- Encloses the drive end of a driverless forklift and comes off backward for service.
- Body to follow, in plan: 900 mm wide, straight sides for 335 mm from the part's front edge, corners of R170 through 78°, 12 mm flats, then a back of R1,460.
- Height: 583 mm. The lowest 25 mm laps a steel skirt, and the front 35 mm the steel side walls; a steel hoop runs 5 mm behind the upper edge.
- M5 threads, measured from front and lower edges: on each side at 18 mm, 75 and 540 mm up, and at 240 mm, 12 mm up. Two more in the back, 230 mm either side of the middle, 12 mm up.
- A moulded hand recess sits behind each corner. It needs an opening from 40 mm ahead of the corner to 76° round it, between 155 and 445 mm up. The recess's mouth has R6 corners, and its draft draws it in by 2.5 mm above and below toward both ends.
- Must take knocks from hands and boxes.
- 100 a year; no forming tools.

All the curves stand upright, so the cover can be a single sheet rolled in one direction, with no press tool and no seams. It is 1.5 mm DC01, a soft steel that rolls easily. The blank is about 1,770 mm long and is laser-cut flat with its windows, then rolled, its edges broken, and painted.

The sheet lies on the outside of the body's line, so skirt and side walls support it from behind. That, and the hoop that catches it at the top, let it stay at 1.5 mm, about 12 kg before the windows are cut.

An open U shape slides off backward once eight screws are out. Their holes are 6 mm for M5, which allows for the spread of a rolled part. The windows match the recesses' outline, so that the bonded flanges are hidden: their corners are rounded to R6, and their upper and lower edges curve in by 2.5 mm toward both ends, as the recess's do. A plain square window would show up to 4 mm of flange in each corner.

CAD program (build123d, mm):

```python
"""Rear cover. It is drawn in its place on the truck: +x points backward, the front edge lies at x = 690 and the lower edge at z = 425."""

import functools
from math import cos, radians, sin, sqrt
from build123d import *

X = Vector(1, 0, 0)
Y = Vector(0, 1, 0)
Z = Vector(0, 0, 1)
SIDES = (-1, 1)
HALF = 450
BULKHEAD_X = 682
BAY_END = 690
CORNER_X = 1025
CORNER_R = 170
CORNER_ANGLE = 78
CORNER_FLAT = 12
CORNER_Y = HALF - CORNER_R
BOW_R = CORNER_R + (CORNER_Y - CORNER_FLAT * sin(radians(CORNER_ANGLE))) / cos(radians(CORNER_ANGLE))
BOW_X = CORNER_X + CORNER_FLAT * cos(radians(CORNER_ANGLE)) - (BOW_R - CORNER_R) * sin(radians(CORNER_ANGLE))
COVER_T, COVER_Z = 1.5, (425, 1008)
GRIP_X = 985
GRIP_ANGLE = 76
GRIP_Z = 725
GRIP_H = 290
GRIP_TURN, GRIP_DRAFT = 32, 3  # degrees: where round the corner the recess faces, and its draft
GRIP_R = 6


def outline(corners, on=Plane.XY):
    """A closed outline through corners (u, v), or (u, v, radius) where it is rounded."""
    with BuildSketch() as sketch:
        with BuildLine():
            Polyline([corner[:2] for corner in corners], close=True)
        make_face()
        for u, v, radius in (corner for corner in corners if len(corner) == 3):
            fillet(sketch.vertices().sort_by_distance((u, v, 0))[0], radius)
    return on * sketch.sketch


def level(z):
    """Sketch plane in (x, y)."""
    return Plane.XY.offset(z)


def boss(d, length, at=(0, 0, 0), along=Z, mode=Mode.ADD):
    """A cylinder that starts at a point."""
    with Locations(Plane(at, z_dir=along)):
        Cylinder(d / 2, length, align=(Align.CENTER, Align.CENTER, Align.MIN), mode=mode)


def recess(d, length, at=(0, 0, 0), along=Z):
    boss(d, length, at, along, Mode.SUBTRACT)


@functools.cache
def body_plan(inset, start, z=0):
    """The body seen from above, behind x = start: straight sides, round corners and a bowed back."""
    turn, radius = radians(CORNER_ANGLE), CORNER_R - inset
    side = Vector(CORNER_X, CORNER_Y + radius)
    corner = Vector(CORNER_X + radius * sin(turn), CORNER_Y + radius * cos(turn))
    bow = corner + Vector(cos(turn), -sin(turn)) * CORNER_FLAT
    with BuildSketch() as plan:
        with BuildLine():
            for s in SIDES:
                Line((start, s * side.Y), (side.X, s * side.Y))
                TangentArc((side.X, s * side.Y), (corner.X, s * corner.Y), tangent=X)
                Line((corner.X, s * corner.Y), (bow.X, s * bow.Y))
            ThreePointArc(bow, (BOW_X + BOW_R - inset, 0), (bow.X, -bow.Y))
            Line((start, -side.Y), (start, side.Y))
        make_face()
    return level(z) * plan.sketch


def on_side(x, z, s, inset=0):
    """A point on the body's side and the way into it; on_bow likewise."""
    return Vector(x, s * (HALF - inset), z), -s * Y


def on_bow(y, z, inset=0):
    out = Vector(sqrt(BOW_R**2 - y**2), y) / BOW_R
    return Vector(BOW_X, 0, z) + out * (BOW_R - inset), -out


COVER_SCREW_X = 708
COVER_SCREW_Z = (500, 965)
COVER_HEM_Z = 437
SKIRT_SCREW_POINTS = [*(on_side(930, COVER_HEM_Z, s) for s in SIDES), *(on_bow(y, COVER_HEM_Z) for y in (-230, 230))]
COVER_POINTS = [*(on_side(COVER_SCREW_X, z, s) for s in SIDES for z in COVER_SCREW_Z), *SKIRT_SCREW_POINTS]


def grip_sector(z, wall=0):
    """The part of a corner between a line across the side and a radius."""
    far, angle = 2 * CORNER_R, radians(GRIP_ANGLE)
    with BuildSketch() as sector:
        add(outline([(GRIP_X, CORNER_Y), (CORNER_X, CORNER_Y), (CORNER_X + far * sin(angle), CORNER_Y + far * cos(angle)),
                     (CORNER_X + far, CORNER_Y + far), (GRIP_X, CORNER_Y + far)]))
        if wall:
            offset(amount=wall, kind=Kind.INTERSECTION)
    return level(z) * sector.sketch


def grip_window():
    """The solid that cuts one window: it narrows inward with the recess's draft, and has the round corners of its mouth."""
    turn, draft, reach = radians(GRIP_TURN), radians(GRIP_DRAFT), 60
    inward = Vector(-sin(turn), -cos(turn))
    middle = Vector(CORNER_X, CORNER_Y, GRIP_Z) - inward * CORNER_R
    u, v, half = reach * cos(draft), reach * sin(draft), GRIP_H / 2
    with BuildPart() as form:
        extrude(outline([(-u, -half - v), (u, v - half), (u, half - v), (-u, half + v)],
                        Plane(middle, x_dir=inward, z_dir=inward.cross(Z))), GRIP_H, both=True)
        extrude(grip_sector(GRIP_Z), GRIP_H, both=True, mode=Mode.INTERSECT)
        fillet(form.edges().sort_by(SortBy.LENGTH)[:4], GRIP_R)  # the four that pass through the sheet are the shortest
    return form.part


with BuildPart() as part:
    extrude(body_plan(-COVER_T, BAY_END, COVER_Z[0]), COVER_Z[1] - COVER_Z[0], dir=Z)
    extrude(body_plan(0, BULKHEAD_X, COVER_Z[0]), COVER_Z[1] - COVER_Z[0], dir=Z, mode=Mode.SUBTRACT)
    window = grip_window()
    for form in (window, window.mirror(Plane.XZ)):
        add(form, mode=Mode.SUBTRACT)
    for at, inward in COVER_POINTS:
        recess(6, 4 * COVER_T, at - inward * 2 * COVER_T, inward)

result = part.part
```
